This is the arm between the hand and the handle of a toy grabber. Measure from its hand end, on its axis.

- Both sockets are 24.6 x 12.1 mm with 4.55 mm corners, in ABS shells. Inside each, two crush ribs close to 24.42 x 11.92 mm round the arm. The hand covers the first 25.5 mm, then 144 mm are bare. The handle's supports begin there and end at 196 mm.
- A wall in the hand stands 0.6 mm ahead of the datum.
- A screw boss crosses the arm's thin direction on the centreline at 7.5 mm and at 176 mm. Each tapers from 5.4 to about 5.7 mm.
- A 1.6 mm pull wire runs inside, 3.9 mm to one side of the axis.
- Loads: 70 N pulling hand and handle apart, 100 N pressing them together, drops from 900 mm.
- Light and cheap at 200,000 a year.

One constant section over the whole length calls for an extruded profile, sawn and cross-drilled. PVC is cheap to extrude, and solvent cement bonds it to ABS. The outside is 24.5 x 12 mm with 4.5 mm corners, 0.05 mm a side under the sockets and 0.04 mm a side over their crush ribs, which grip it. The length is 194 mm, which puts 24.5 mm inside the handle.

A 1 mm wall is enough. The 5.8 mm holes leave about 50 mm² of section, so 100 N gives 2 MPa. That load comes from the wire, 3.9 mm off the axis; on a section modulus of about 340 mm³ the bending adds 100 x 3.9 / 340 = 1.1 MPa. The 3.1 MPa in all is little for rigid PVC, which yields above 40 MPa. Should a bond fail, the boss carries the 70 N pull on two hole edges, at 70 / (2 x 5.4 x 1) = 6.5 MPa. The 100 N press puts 9.3 MPa on them, which PVC bears too. Each broad face has two flutes, 2 mm wide and 0.4 deep; the bore follows them, so the wall stays even and cools evenly. The wire has a free way past the bosses.

The model, in FreeCAD:

```python
"""Tube."""

import FreeCAD as App
import Part
from FreeCAD import Vector
import math

CUFF_SCREW_X = 73.5
TUBE_WIDTH, TUBE_DEPTH, TUBE_RADIUS, TUBE_WALL = 24.5, 12, 4.5, 1
TUBE_FROM, TUBE_LENGTH, TUBE_HOLE = 66, 194, 5.8
FLUTES, FLUTE_WIDTH, FLUTE_DEPTH = (-4.6, 4.6), 2, 0.4
HANDLE_X = 235.5
NECK_SCREW_X = 6.5


def outline(corners):
    """A polygon in the YZ plane with a radius at each square corner."""
    points = [Vector(0, y, z) for y, z, _ in corners]
    following = points[1:] + points[:1]
    edges = []
    for i, (_, _, radius) in enumerate(corners):
        point, target = points[i], following[i]
        ahead = (target - point).normalize()
        if radius:
            back = (points[i - 1] - point).normalize() * radius
            turn = ahead * radius
            middle = point + (back + turn) * (1 - math.sqrt(0.5))
            edges.append(Part.Arc(point + back, middle, point + turn).toShape())
        next_radius = corners[(i + 1) % len(corners)][2]
        edges.append(Part.LineSegment(point + ahead * radius, target - ahead * next_radius).toShape())
    return Part.Face(Part.Wire(edges))


def tube_section(inset=0.0):
    """The tube's outside, or its bore: a flat round-edged section with two flutes in each face."""
    half, high, radius = TUBE_WIDTH / 2 - inset, TUBE_DEPTH / 2 - inset, TUBE_RADIUS - inset
    flutes = [(y + dy * FLUTE_WIDTH / 2, high - FLUTE_DEPTH * (dy == 0), 0) for y in FLUTES for dy in (-1, 0, 1)]
    top = [(-half, high, radius), *flutes, (half, high, radius)]
    return outline([*top, *[(-y, -z, r) for y, z, r in top]])


TUBE_HOLES = (CUFF_SCREW_X - TUBE_FROM, HANDLE_X + NECK_SCREW_X - TUBE_FROM)

along = Vector(TUBE_LENGTH, 0, 0)
tube = tube_section().extrude(along).cut(tube_section(TUBE_WALL).extrude(along))
for x in TUBE_HOLES:
    tube = tube.cut(Part.makeCylinder(TUBE_HOLE / 2, 2 * TUBE_DEPTH, Vector(x, 0, -TUBE_DEPTH)))

result = tube
Part.show(result)
```
